In a robot's shoulder a cable harness swings in a free loop, and its moving end must be held on the back of a motor that turns with the arm; 3,000 of these holders are needed a year, and they carry only the drag of the loop. From the motor's axis and the back face of its brake, there are two M3 threads at (±25.5, 0) and a 42 mm round sensor cap in the middle with a plug on its upper side, while the harness runs parallel to the axis below the cap, pressed by a clamp against a flat surface 29.2 mm under the axis with M3 screws at x = ±23.5, 7 mm behind the brake. The motor's own two leads need a tie point beside the cap, and everything must pass through an 82 mm bore with the motor in place.

The holder needs one face on the brake and one under the cap, at right angles, so it is a single 1.5 mm steel sheet, laser-cut, bent once and zinc-plated.

The upright part is a fork with a 43 mm gap, open at the top. It clears the cap by 0.5 mm and leaves the plug free. Below, a tongue 54 mm wide turns back 11 mm along the axis and gives the harness its flat surface. The clamp's screws go into M3 threads in the tongue: three turns, enough for a clamp that only squeezes rubber and cables.

An ear on each side has a slot for a cable tie, so the motor's leads can be held on either side. The ears end 38 mm from the axis, and their corners lie within 40 mm of it, so the holder passes the 41 mm radius of the bore.

CAD program (FreeCAD, mm):

```python
"""Harness holder."""

import math
import FreeCAD as App
import Part
from FreeCAD import Vector

CENTRE = (0, 0)
CLEAR = {2.5: 2.9, 3: 3.4, 4: 4.5, 5: 5.5, 6: 6.6, 8: 9}


def circle_of(pcd, count, start=0.0, at=CENTRE):
    angles = [math.radians(start + 360 * k / count) for k in range(count)]
    return [(at[0] + pcd / 2 * math.cos(a), at[1] + pcd / 2 * math.sin(a)) for a in angles]


BRACKET_T = 1.5
HOLDER_SCREWS = circle_of(51, 2)
HOLDER_BORE, HOLDER_TONGUE = 43, (27, -29.2, 11)  # round the resolver; half the tongue's width, its underside and its length
HOLDER_EAR, HOLDER_EYE = (38, -12, 5), (31, -5)  # an ear's edge, lower and upper corner; the eye for a tie
SADDLE_Z = (3, 11)
SADDLE_SCREW = 23.5
TIE_BAND = (3.6, 1)

SADDLE_HOLES = [(x, sum(SADDLE_Z) / 2) for x in (SADDLE_SCREW, -SADDLE_SCREW)]
HOLDER_BEND = HOLDER_TONGUE[1] + 2 * BRACKET_T  # where the flat ends


def slot(x, y, separation, width):
    """A slot along Y through the flat, about its middle."""
    r, low, high = width / 2, y - separation / 2, y + separation / 2
    a, b = Vector(x + r, low, 0), Vector(x + r, high, 0)
    c, d = Vector(x - r, high, 0), Vector(x - r, low, 0)
    outline = Part.Wire([
        Part.LineSegment(a, b).toShape(),
        Part.Arc(b, Vector(x, high + r, 0), c).toShape(),
        Part.LineSegment(c, d).toShape(),
        Part.Arc(d, Vector(x, low - r, 0), a).toShape(),
    ])
    return Part.Face(outline).extrude(Vector(0, 0, BRACKET_T))


def holder_flat(low):
    """The fork that lies on the brake, with its tongue carried on straight down to a level."""
    (edge, corner, top), half, (x, y) = HOLDER_EAR, HOLDER_TONGUE[0], HOLDER_EYE
    side = [(half, low), (half, HOLDER_BEND + 4), (edge, corner), (edge, top)]
    points = [Vector(u, v, 0) for u, v in side + [(-u, v) for u, v in side[::-1]]]
    flat = Part.Face(Part.makePolygon(points + points[:1])).extrude(Vector(0, 0, BRACKET_T))
    corners = [e for e in flat.Edges
               if e.BoundBox.ZLength > BRACKET_T / 2 and e.CenterOfMass.y > low + 0.1]
    flat = flat.makeFillet(2, corners)
    cuts = [slot(0, HOLDER_BORE / 2, HOLDER_BORE, HOLDER_BORE)]
    cuts += [Part.makeCylinder(CLEAR[3] / 2, BRACKET_T, Vector(u, v, 0)) for u, v in HOLDER_SCREWS]
    cuts += [slot(u, y, TIE_BAND[0], 2) for u in (x, -x)]
    return flat.cut(cuts)


(half, under, length), t = HOLDER_TONGUE, BRACKET_T


def at(y, z):
    return Vector(-half, y, z)


c45 = math.cos(math.radians(45))
tongue = Part.Wire([
    Part.Arc(at(HOLDER_BEND, 0),
             at(HOLDER_BEND - 2 * t * c45, 2 * t - 2 * t * c45),
             at(under, 2 * t)).toShape(),
    Part.LineSegment(at(under, 2 * t), at(under, length)).toShape(),
    Part.LineSegment(at(under, length), at(under + t, length)).toShape(),
    Part.LineSegment(at(under + t, length), at(under + t, 2 * t)).toShape(),
    Part.Arc(at(under + t, 2 * t),
             at(HOLDER_BEND - t * c45, 2 * t - t * c45),
             at(HOLDER_BEND, t)).toShape(),
    Part.LineSegment(at(HOLDER_BEND, t), at(HOLDER_BEND, 0)).toShape(),
])
part = holder_flat(HOLDER_BEND).fuse(Part.Face(tongue).extrude(Vector(2 * half, 0, 0))).removeSplitter()
part = part.cut([Part.makeCylinder(3 / 2, t + 2, Vector(x, under - 1, z), Vector(0, 1, 0))
                 for x, z in SADDLE_HOLES])

result = part
Part.show(result)
```
